Behind the lower front panel of a patrol robot sits a fog generator whose cartridge is changed on site, so the panel must come off from outside. In mm, x is measured from the middle, y forward, z from the floor. White shells end at x = ±136.5 and a face panel at z = 677. Below z = 208 a scanner needs a free view. The outer surface is shared with the neighbours: on the centre line y = 572 at z = 300, 561 at 440, 547 at 520, 517 at 580, 467 at 628 and 406 at 675. It falls back 7 to 10 toward the sides. A 100 mm fog nozzle comes through level at z = 420; it is screwed to a seat bonded behind the panel and moves with it. Brackets offer M5 threads near x = ±114, z = 295 and 640. Two infrared sensors at x = ±82 look out through the panel near z = 505. Rain and knocks are normal; 50 a year.

The sensors decide the material. Dark polycarbonate that passes infrared hides them and needs no windows, and it takes knocks well. It stays unpainted, since paint would block the beams.

The surface curves both ways, and 50 a year suit vacuum forming with a routed edge. The wall is 3 mm, flush with the neighbours.

The panel is 267 mm wide, which leaves 3 mm to each white shell, and ends at z = 675, which leaves 2 mm to the face panel. Its lower edge stops at z = 208, clear of the scanner.

The nozzle's hole is 100.4 mm, an even 0.2 mm all round. Four 6.6 mm holes take the M5 screws with 0.8 mm of play each way, so the fitter can even out the gaps before tightening.

CAD program (FreeCAD, mm):

```python
"""Chest panel."""

import math
import FreeCAD as App
import Part
from FreeCAD import Vector

SIDES = (1, -1)  # right, left
AHEAD = Vector(0, 1, 0)
CLEAR = {3: 3.4, 4: 4.5, 5: 5.5, 6: 6.6, 8: 9, 10: 11}  # clearance holes
SKIN = [  # height, half width, rear, front, sag of the sides, sag of the ends, corner blend
    (160, 338, -579, 579, 12, 42, 75),
    (300, 335, -571, 572, 13, 42, 76),
    (440, 329, -556, 561, 15, 41, 78),
    (520, 321, -538, 547, 17, 40, 80),
    (580, 311, -503, 517, 19, 39, 82),
    (628, 297, -449, 467, 22, 38, 82),
    (675, 280, -388, 406, 24, 35, 78),
    (718, 267, -351, 365, 26, 32, 72),
    (760, 259, -332, 344, 27, 30, 66),
    (800, 255, -321, 334, 27, 29, 62),
    (875, 248, -303, 325, 26, 27, 60),
    (950, 241, -285, 316, 25, 26, 60),
    (1020, 233, -261, 305, 24, 25, 60),
    (1072, 223, -232, 291, 22, 23, 60),
    (1108, 205, -192, 269, 20, 20, 60),
    (1131, 173, -132, 236, 16, 16, 55),
    (1143, 120, -52, 190, 11, 11, 44),
    (1147, 45, 35, 125, 4, 4, 20),
]
WALL, BOND, GAP = 3, 0.1, 2  # shell wall, glue line, gap between panels
FAR = 1300
SPINE_HALF = 133.5
FRONT_SEAM_Z = 676
NOZZLE_Z = 420
NOZZLE_Y = 552
NOZZLE_HOLE = 100.4
RIB_IN = 132
LUG_T = 2
LUG_W = 24
CHEST_LUG_LEAN = 5
CHEST_PAD = 28
CHEST_HOLE = 18
CHEST_LOW = 208


def place(origin, z_dir, x_dir):
    return App.Placement(origin, App.Rotation(x_dir, z_dir.cross(x_dir), z_dir, "ZXY"))


def drills(axes, d, reach=12):
    """Holes of one size along some axes, each a point and a direction."""
    return [Part.makeCylinder(d / 2, 2 * reach, point - way * reach, way) for point, way in axes]


def polar(start, length, angle):
    return (start[0] + length * math.cos(math.radians(angle)), start[1] + length * math.sin(math.radians(angle)))


STEPS = [math.hypot(b[0] - a[0], max(abs(v - u) for u, v in zip(a[1:4], b[1:4]))) for a, b in zip(SKIN, SKIN[1:])]
RATES = [[(v - u) / h for u, v in zip(a, b)] for a, b, h in zip(SKIN, SKIN[1:], STEPS)]
SLOPES = [RATES[0], *([(p * g + q * h) / (g + h) for p, q in zip(a, b)] for a, b, h, g in zip(RATES, RATES[1:], STEPS, STEPS[1:])), [0, *RATES[-1][1:]]]


def row(s):
    """The row of SKIN at s along the profile, on smooth curves through the given rows."""
    k = 0
    while k < len(STEPS) - 1 and s > STEPS[k]:
        s, k = s - STEPS[k], k + 1
    t, h = s / STEPS[k], STEPS[k]
    return [(1 + 2 * t) * (1 - t) ** 2 * a + t * (1 - t) ** 2 * h * p + t * t * (3 - 2 * t) * b + t * t * (t - 1) * h * q for a, b, p, q in zip(SKIN[k], SKIN[k + 1], SLOPES[k], SLOPES[k + 1])]


def plan(z, half, rear, front, side_sag, end_sag, blend):
    """A level outline as eight tangent conics (two ends, two sides, four corners), each by its three poles."""
    mid, long = (front + rear) / 2, (front - rear) / 2
    wide, deep = half - side_sag, long - end_sag
    x1, y2 = wide - blend, deep - blend
    drop, lean = end_sag * (x1 / wide) ** 2, side_sag * (y2 / deep) ** 2
    y1, x2, p, q = long - drop, half - lean, 2 * drop / x1, 2 * lean / y2
    x = (x2 - q * (y1 + p * x1 - y2)) / (1 - p * q)
    poles = [(-x1, -y1), (0, -long - drop), (x1, -y1), (x, p * (x - x1) - y1), (x2, -y2), (half + lean, 0), (x2, y2), (x, y1 - p * (x - x1))]
    ring = [(way * u, mid + way * v, z) for way in SIDES for u, v in poles]
    return [(ring[k], ring[k + 1], ring[(k + 2) % 16]) for k in range(0, 16, 2)]


def skin_point(s, conic, t, depth):
    def on(s, t):
        return Vector(*((1 - t) ** 2 * a + 2 * t * (1 - t) * b + t * t * c for a, b, c in zip(*plan(*row(s))[conic])))

    return on(s, t) - (on(s, t + 0.001) - on(s, t - 0.001)).cross(on(s + 0.1, t) - on(s - 0.1, t)).normalize() * depth


def spline(points):
    curve = Part.BSplineCurve()
    curve.interpolate(Points=points, Parameters=[0.0, 1.0, 2.0, 3.0, 4.0])
    return curve.toShape()


def skin(depth=0, count=48):
    """The whole body as one solid, or what lies a given depth under its surface."""
    rings = []
    for i in range(count + 1):
        net = [[skin_point(sum(STEPS) * i / count, conic, t / 4, depth) for t in range(4)] for conic in range(8)]
        if i in (0, count):
            net = [[Vector(p.x, p.y, SKIN[-1][0] - depth if i else SKIN[0][0] - depth / 4) for p in points] for points in net]
        rings.append(Part.Wire([spline(net[k] + net[(k + 1) % 8][:1]) for k in range(8)]))
    return Part.makeLoft(rings, True, False, False, 8)


SKINS = {depth: skin(depth) for depth in (0, WALL)}


def on_skin(start, way, depth=0):
    """Where a line from inside meets the skin, and the outward normal there."""
    if start.x < 0:  # the left side mirrors the right
        return tuple(Vector(-v.x, v.y, v.z) for v in on_skin(Vector(-start.x, start.y, start.z), Vector(-way.x, way.y, way.z), depth))
    inside = Part.makeLine(start - way * FAR, start + way * FAR).common(SKINS[depth])
    point = max((v.Point for v in inside.Vertexes), key=lambda p: p.dot(way))
    face = min(SKINS[depth].Faces, key=lambda f: f.distToShape(Part.Vertex(point))[0])
    normal = face.normalAt(*face.Surface.parameter(point))
    return point, normal * math.copysign(1, normal.dot(way))


def seated(where, corners, way, depth=WALL):
    """A place, shifted along a way until the nearest corner of its pad lies half a glue line under the shell."""
    points = [where.multVec(Vector(*corner)) for corner in corners]
    shift = min((on_skin(p, way, depth)[0] - p).dot(way) for p in points) - BOND / 2
    return App.Placement(where.Base + way * shift, where.Rotation)


def lug_place(side, at, way, lean, pad):
    """A lug on a rib's inner face (its pad rises), under the shell that passes over it: x across, z out of the skin."""
    point, normal = on_skin(Vector(side * RIB_IN, 0, at), way, WALL)
    out = Vector(0, normal.y, normal.z).normalize()
    corners = [(x, k * LUG_W / 2, z) for x, z in (polar((0, 0), length, lean) for length in (2 * LUG_T, pad)) for k in (-1, 0, 1)]
    return seated(place(point, out, Vector(-side, 0, 0)), corners, out)


def screw_axis(where):
    """Where a place's z axis meets the skin, and its direction."""
    way = where.Rotation.multVec(Vector(0, 0, 1))
    return on_skin(where.Base, way)[0], way


CHEST_LUGS = [lug_place(s, z, AHEAD, CHEST_LUG_LEAN, pad=CHEST_PAD) for z in (295, 640) for s in SIDES]  # these stay on the ribs: the chest panel is unscrewed to change the fog cartridge
CHEST_PAD_HOLE = App.Placement(Vector(0, 0, 0), App.Rotation(Vector(0, 1, 0), -CHEST_LUG_LEAN)) * App.Placement(Vector(CHEST_HOLE, 0, 0), App.Rotation())
CHEST_SCREWS = [screw_axis(where * CHEST_PAD_HOLE) for where in CHEST_LUGS]
NOZZLE = (Vector(0, NOZZLE_Y, NOZZLE_Z), AHEAD)

region = Part.makeBox(2 * SPINE_HALF, FAR, FRONT_SEAM_Z - GAP / 2 - CHEST_LOW, Vector(-SPINE_HALF, 0, CHEST_LOW))
openings = drills([NOZZLE], NOZZLE_HOLE, 40) + drills(CHEST_SCREWS, CLEAR[6])

part = SKINS[0].common(region).cut(SKINS[WALL])
for opening in openings:
    part = part.cut(opening)

result = part
Part.show(result)
```
